Two equal plates, 54 mm apart, form a rocker that spreads a tracked robot's weight over two wheel bogies. Design the plate. Positions are (x forward, z up) in mm from the rocker's pivot.

- Pivot: a hub tube 32 in diameter, joined to both plates.
- Bogie pins, 20 in diameter, at (-235, -223) and (113.5, -218).
- A 20 mm cross pin 38 above each bogie pin ties the plates together and stops the bogie.
- Swing ±7°, ended softly by a fixed rubber-covered peg, 35 in diameter, at (-130, 0).
- A fixed bar crosses at x 54 to 62, with its underside at z -4.
- Track lugs pass below z -272 and above z 77.
- Load per plate: 2.6 kN at the pivot, of which the rear pin takes 0.84 kN.
- Mud and stones; 80 a year.

I shape the plate as an arch with two legs about 52 mm wide, one down to each bogie pin. The fixed bar crosses close to the pivot, so the top edge dips to z -17 there. That leaves 13 mm when level and about 5 at full swing.

The peg passes through a curved slot 38 wide on a radius of 130. Its ends meet the rubber at exactly 7°, so the plate is its own stop.

At the pivot the rear pin bends the plate with 0.84 kN x 235 mm = 197 Nm. Counting only the 74 mm of plate below the hub, 8 mm thick, that is 27 MPa. The rest is reserve against stones and side loads.

S235 is laser cut and welds readily to hub and cross pins, whose holes are 0.2 mm oversize. The bogie pins' holes are reamed after welding, so both plates line up. Powder coating, with these holes masked, finishes the rocker.

CAD program (CadQuery, mm):

```python
"""Rocker plate, drawn flat about its pivot: the brief's z is y here. The ends of its slot meet the buffer on the stop peg."""

import math
import cadquery as cq

CUT_PLAY = 0.2  # on a laser-cut hole that takes a spigot or a welded pin
BELT_T = 10
PAD_H = 14
LARGE_R, SMALL_R = 75, 65
STATIONS = [(-465, LARGE_R), (-288, SMALL_R), (-86, SMALL_R), (68, SMALL_R), (251, SMALL_R), (428, LARGE_R)]
AXLES = [(x, PAD_H + BELT_T + r) for x, r in STATIONS]
BOGIES = {name: ((a[0] + b[0]) / 2, (a[1] + b[1]) / 2) for name, a, b in zip(("rear", "middle", "front"), AXLES[::2], AXLES[1::2])}
STOP_PIN_D = 20
STOP_PIN_Z = 38
PIVOT_D = 20
FORK_T = 8
ROCKER = (226, 312)
ROCKER_OUTLINE = [(-35, 63, 24), (17, 63, 24), (17, 125, 30), (120, 222, 60), (295, 222, 45), (314, 68, 22), (366, 68, 24), (360, 250, 60), (312, 295, 30), (266, 295, 16), (252, 344, 25), (62, 360, 30), (62, 245, 30), (-35, 148, 40)]
ROCKER_SWING = 7
PIVOT_HUB_D = 32
PEG_AT = 130
BUFFER_D = 35
PEG_SLOT = 38


def spot(x, z):
    return (x - ROCKER[0], z - ROCKER[1])


def polar(r, angle):
    return (r * math.cos(math.radians(angle)), r * math.sin(math.radians(angle)))


plate = cq.Workplane("XY").polyline([spot(x, z) for x, z, _ in ROCKER_OUTLINE]).close().extrude(FORK_T)
for x, z, radius in ROCKER_OUTLINE:
    corner = cq.selectors.NearestToPointSelector((*spot(x, z), FORK_T / 2))
    plate = plate.edges("|Z").edges(corner).fillet(radius)

bogies = [BOGIES[b] for b in ("middle", "front")]
plate = (
    plate.faces(">Z").workplane(origin=(0, 0, FORK_T))
    .pushPoints([(0, 0)]).hole(PIVOT_HUB_D + CUT_PLAY)
    .pushPoints([spot(x, z) for x, z in bogies]).hole(PIVOT_D)
    .pushPoints([spot(x, z + STOP_PIN_Z) for x, z in bogies]).hole(STOP_PIN_D + CUT_PLAY)
)

half = ROCKER_SWING - math.degrees((PEG_SLOT - BUFFER_D) / 2 / PEG_AT)
start, end = 180 - half, 180 + half
inner, outer = PEG_AT - PEG_SLOT / 2, PEG_AT + PEG_SLOT / 2
start_x, start_y = polar(PEG_AT, start)
end_x, end_y = polar(PEG_AT, end)
start_dx, start_dy = polar(PEG_SLOT / 2, start - 90)
end_dx, end_dy = polar(PEG_SLOT / 2, end + 90)
slot = (
    cq.Workplane("XY")
    .moveTo(*polar(inner, start))
    .threePointArc((start_x + start_dx, start_y + start_dy), polar(outer, start))
    .threePointArc(polar(outer, 180), polar(outer, end))
    .threePointArc((end_x + end_dx, end_y + end_dy), polar(inner, end))
    .threePointArc(polar(inner, 180), polar(inner, start))
    .close()
    .extrude(FORK_T)
)

result = plate.cut(slot)
```
